Please design the piece that holds a forehead pendant in the hair. The wearer pushes it, unseen, over a lock of hair or a hairpin of up to 1.5 mm wire. It must stay there by itself and come off when pushed back, and nothing sharp may meet the scalp.

The pendant hangs from an oval brass ring of 0.8 mm round wire, which is fixed to your part. Take the lowest point of the ring's centre line as datum. The centre of its top bar lies 4.0 mm above and 1.5 mm behind the datum, and runs crosswise. Your part takes hold of that bar from behind, and the joint must also shut the cut in the ring, which lies at the middle of the bar. The point where the hair bears should stand plumb over the datum.

A snag pulls down at the datum with 5 N and may leave no bend. Expect sweat and hairspray. We need 2,000 a year.

Blunt entry and a 5 N pull both point to a doubled wire. One length of half-hard C260 brass, 0.9 mm thick, is bent to a swan neck, folded at the tip into a small loop and led back beside itself at a pitch of 0.94 mm. Both cut ends finish at the root.

The throat is 2.0 mm, so the hairpin passes. Behind it the bend opens to 3.5 mm across, and the tip flares outward to lead hair in.

The joint is silver-brazed, which anneals the root to a yield of about 125 MPa. The root's centre lies 2.0 mm off the pull: 5 × 2.0 / (2 × 0.0716) + 4 = 74 MPa. A single wire would reach 148 MPa.

A 0.9 mm groove, 0.45 mm deep, is drilled across the front of both ends. The ring's 0.8 mm bar lies in it with room for braze, and the filler shuts the ring's cut.

The model, in CadQuery:

```python
"""Hook. The origin lies midway between the two cut ends, 3.6 mm above and 2.0 mm behind the datum; +Z is up, +Y to the back."""

from math import acos, cos, degrees, radians, sin
import cadquery as cq

WIRE, HOOK_WIRE = 0.8, 0.9
HOOK_NECK = [(1.0, 0, 35, 5), (4.3, 180, 125, 1.8)]  # the crown stands plumb over the datum, the bottom of the ring
HOOK_RETURN = [(0, 0, 73, 2.8), (2.9, 180, 24, 3)]  # return leg, a throat of 2 that passes a hairpin, and flare
TIP_R, TIP_NECK_R, TIP_LEG = 1.0, 1.5, 0.5  # the fold is a small blunt loop
HOOK_PITCH = 0.94
LAP_D, LAP_Y, LAP_Z = WIRE + 0.1, -HOOK_WIRE / 2, 0.4
HOOK_START = ((HOOK_PITCH / 2, 0, 0), (0, 0, 1), (0, -1, 0))  # place, heading, side of the first bend


def swing(a, b, angle):
    """Unit vector a turned towards b, which is square to it."""
    return a * cos(radians(angle)) + b * sin(radians(angle))


def bent_wire(start, moves, d=WIRE):
    """Round wire along straights and bends."""
    at, heading, side = map(cq.Vector, start)
    profile = cq.Workplane(cq.Plane(origin=at, normal=heading)).circle(d / 2)
    edges = []
    for length, turn, angle, radius in moves:
        if length:
            end = at + heading * length
            edges.append(cq.Edge.makeLine(at, end))
            at = end
        side = swing(side, heading.cross(side), turn)
        if angle:
            centre = at + side * radius
            middle, end = [centre - swing(side, -heading, a) * radius for a in (angle / 2, angle)]
            edges.append(cq.Edge.makeThreePointArc(at, middle, end))
            at = end
            heading, side = swing(heading, side, angle), swing(side, -heading, angle)
    return profile.sweep(cq.Wire.assembleEdges(edges), transition="transformed")


def hook_moves():
    """Out to the tip, round the fold, and back beside itself."""
    out, spread = HOOK_NECK + HOOK_RETURN, degrees(acos((HOOK_PITCH / 2 + TIP_NECK_R) / (TIP_R + TIP_NECK_R)))
    fold = [(TIP_LEG, 90, spread, TIP_NECK_R), (0, 180, 180 + 2 * spread, TIP_R), (0, 180, spread, TIP_NECK_R)]
    straights = [(TIP_LEG, -90)] + [move[:2] for move in reversed(out)]
    bends = [move[2:] for move in reversed(out)] + [(0, 0)]
    return out + fold + [straight + bend for straight, bend in zip(straights, bends)]


lap = (
    cq.Workplane("YZ")
    .moveTo(LAP_Y, LAP_Z)
    .circle(LAP_D / 2)
    .extrude(HOOK_PITCH + HOOK_WIRE, both=True)
)

result = bent_wire(HOOK_START, hook_moves(), HOOK_WIRE).cut(lap)
```
